- Moving body of a desktop mill's vertical slide; 500 a year, 0.4 kg at most.
- Datum: x from the centre plane, y from the lower end, z from the tool face. End plates sit at y 0 and 200. The lower one carries the lead screw's fixed bearing, so that end must be square.
- Two hard guide rods, 4 mm, at x ±35, z 26.5. Rollers of 16 mm at x ±26 press them outward with up to 200 N.
- Tool bracket: flat M6 slot nuts, 14 x 5, at x ±30.8.
- End plates: M6 screws at x ±34, z 17.5; 440 N along y in a jam.
- Inner plate, 61 wide, underside at z 11.5: M3 screws at x ±25, y 50 to 170, every 30.
- Switch gear below that plate reaches from x -19.2 to 20.2 and down to z 1.8.
- A 3 mm key must pass from the tool face at x 26, y 69 and 150.
- A 1.5 mm cover sheet closes the back near z 42.
- Room: 95 wide, 52 deep.

The same features run the whole length, so I extrude the section in 6063-T6, saw it a little long and mill the lower end square, to 200 mm. It is 82 x 44 mm and weighs about 0.32 kg.

Each rod's centre lies 0.7 mm behind the wall's face, so the seat's mouth is 3.75 mm wide and a 4 mm rod can't come out. An extruded seat can't fit a rod closely. It starts 4.2 mm wide, and a groove below it is caulked to close the lip on the rod.

The T-slots have a 6.7 mm mouth and a chamber of 14.8 x 5.9 mm. Their roofs leave 2 mm under the inner plate: four turns of M3. Open channels with a 5 mm core are tapped M6 for 20 mm at both ends; their lips limit the torque to 1.5 N m.

The trough has a 1.2 mm floor and is 42.8 mm wide, clear of the switch gear. Two 4.5 mm holes pass the key. Grooves 1.7 mm wide under the rims take the cover.

The part in build123d (millimetres):

```python
"""Column."""

from build123d import *

M3 = 3
M6 = 6
WIDTH, DEPTH, LENGTH = 82, 44, 200  # the lower end is milled square, since it sets the fixed bearing's axis
FLOOR, TROUGH_X, LEDGE_Z, PLATE_GROOVE_X = 1.2, 21.4, 11.5, 31.1
SLOT_X, SLOT_MOUTH, SLOT_W, SLOT_LIP = 30.8, 6.7, 14.8, 3.6  # T-slots for the tool bracket's flat slot nuts, M6, 14 x 5
SLOT_ROOF = 9.5  # leaves four turns of thread for the plate screws
PORT_X, PORT_Z, PORT_CORE, PORT_R, PORT_LIP_Z = 34, 17.5, 5, 4.4, 19.2  # screw channels
PORT_THREAD, PORT_DEPTH, PORT_SINK = M6, 20, 7.4  # 1.5 N m at most, or the open lip spreads
SEAT_X, SHELF_Z, WALL_X = 34.3, 30.7, 39.2
FLOOR_LINE_X, FLOOR_LINE_W, FLOOR_LINE_DEPTH = -13, 0.5, 0.2  # a fine groove along the trough
RIM_X, COVER_GROOVE_Z, COVER_GROOVE = 38.8, 41.2, 1.7
RIM_WALL = 1.1  # thinnest wall that the die fills
ROD_D = 4
ROD_X = 35
ROD_Z = 26.5
SEAT_PLAY, CAULK_Z, CAULK_W, CAULK_DEPTH, CAULK_GUIDE = 0.2, 22.8, 1.4, 0.9, 0.3  # guide: the groove's depth as extruded
KEY_HOLE = 4.5  # for a 3 mm key from the tool face to the adjustable rollers' studs, at the y of each spare hole in the inner plate
PLATE_SCREW_X, PLATE_SCREW_Y, PLATE_SCREW_PITCH, PLATE_SCREW_ROWS = 25, 50, 30, 5  # M3 x 4 at 0.3 N m, flush with the T-slots' roofs
PLATE_SCREWS = [(side * PLATE_SCREW_X, PLATE_SCREW_Y + row * PLATE_SCREW_PITCH) for side in (-1, 1) for row in range(PLATE_SCREW_ROWS)]
SPARE_HOLES = [(26.5, 69), (26.5, 150)]
ROLLER_REACH = 9
ROLLER_X = ROD_X - ROLLER_REACH
X, Y, Z = Vector(1, 0, 0), Vector(0, 1, 0), Vector(0, 0, 1)
STANDING = (Align.CENTER, Align.CENTER, Align.MIN)


def at(x, y, z, axis=Z, across=None):
    """Places a piece with its own z along axis, and its own x along across."""
    return Plane((x, y, z), x_dir=across or (Z if abs(axis.Z) < 0.5 else X), z_dir=axis).location


def box_between(low, high):
    """A sketch of the rectangle between two corners."""
    with BuildSketch() as sketch:
        with Locations(((low[0] + high[0]) / 2, (low[1] + high[1]) / 2)):
            Rectangle(abs(high[0] - low[0]), abs(high[1] - low[1]))
    return sketch.sketch


def column_section(caulked=True):
    """The section with its lips shut on the rods, or open as it is extruded."""
    half, play, groove = WIDTH / 2, 0 if caulked else SEAT_PLAY, CAULK_DEPTH if caulked else CAULK_GUIDE
    with BuildSketch() as section:
        with Locations((PORT_X, PORT_Z)):
            Circle(PORT_R)
        add(box_between((0, PORT_LIP_Z), (half, DEPTH)), mode=Mode.SUBTRACT)
        fillet(section.vertices().sort_by(Axis.X)[0], 1)
        Polygon((0, 0), (half, 0), (half, DEPTH), (RIM_X, DEPTH), (RIM_X, COVER_GROOVE_Z - 0.6), (WALL_X, COVER_GROOVE_Z - 1),
                (WALL_X, SHELF_Z), (SEAT_X + 1, SHELF_Z), (SEAT_X, SHELF_Z - 1),
                (SEAT_X, CAULK_Z + CAULK_W / 2), (SEAT_X + groove, CAULK_Z), (SEAT_X, CAULK_Z - CAULK_W / 2),
                (SEAT_X, PORT_Z), (PLATE_GROOVE_X, PORT_Z), (PLATE_GROOVE_X, LEDGE_Z),
                (TROUGH_X, LEDGE_Z), (TROUGH_X, FLOOR), (0, FLOOR), align=None)
        with Locations((PORT_X, PORT_Z)):
            Circle(PORT_CORE / 2, mode=Mode.SUBTRACT)
        with Locations((ROD_X, ROD_Z)):
            Circle((ROD_D + play) / 2, mode=Mode.SUBTRACT)
        add(box_between((SLOT_X - SLOT_W / 2, SLOT_LIP), (SLOT_X + SLOT_W / 2, SLOT_ROOF)), mode=Mode.SUBTRACT)
        add(box_between((SLOT_X - SLOT_MOUTH / 2, 0), (SLOT_X + SLOT_MOUTH / 2, SLOT_LIP)), mode=Mode.SUBTRACT)
        add(box_between((0, COVER_GROOVE_Z), (half - RIM_WALL, COVER_GROOVE_Z + COVER_GROOVE)), mode=Mode.SUBTRACT)
        fillet(section.vertices().filter_by(lambda v: v.X > 1 and (v.Y < LEDGE_Z + 0.1 or v.Y > DEPTH - 0.1)), 0.4)
        mirror(about=Plane.YZ)
        with Locations((FLOOR_LINE_X, FLOOR)):
            Polygon((-FLOOR_LINE_W / 2, 0), (0, -FLOOR_LINE_DEPTH), (FLOOR_LINE_W / 2, 0), align=None, mode=Mode.SUBTRACT)
    return section.sketch


caulked = True

with BuildPart() as column:
    extrude(Plane.XZ * column_section(caulked), amount=LENGTH, dir=Y)
    with Locations(*[at(side * PORT_X, y, PORT_Z, out) for side in (-1, 1) for y, out in ((0, -Y), (LENGTH, Y))]):
        CounterSinkHole(PORT_THREAD / 2, PORT_SINK / 2, PORT_DEPTH, 90)
    with Locations(*[(x, y, LEDGE_Z) for x, y in PLATE_SCREWS]):
        Hole(M3 / 2, LEDGE_Z - SLOT_ROOF + 0.5)
    with Locations(*[(ROLLER_X, y, 0) for _, y in SPARE_HOLES]):
        Cylinder(KEY_HOLE / 2, LEDGE_Z, align=STANDING, mode=Mode.SUBTRACT)

result = column.part
```
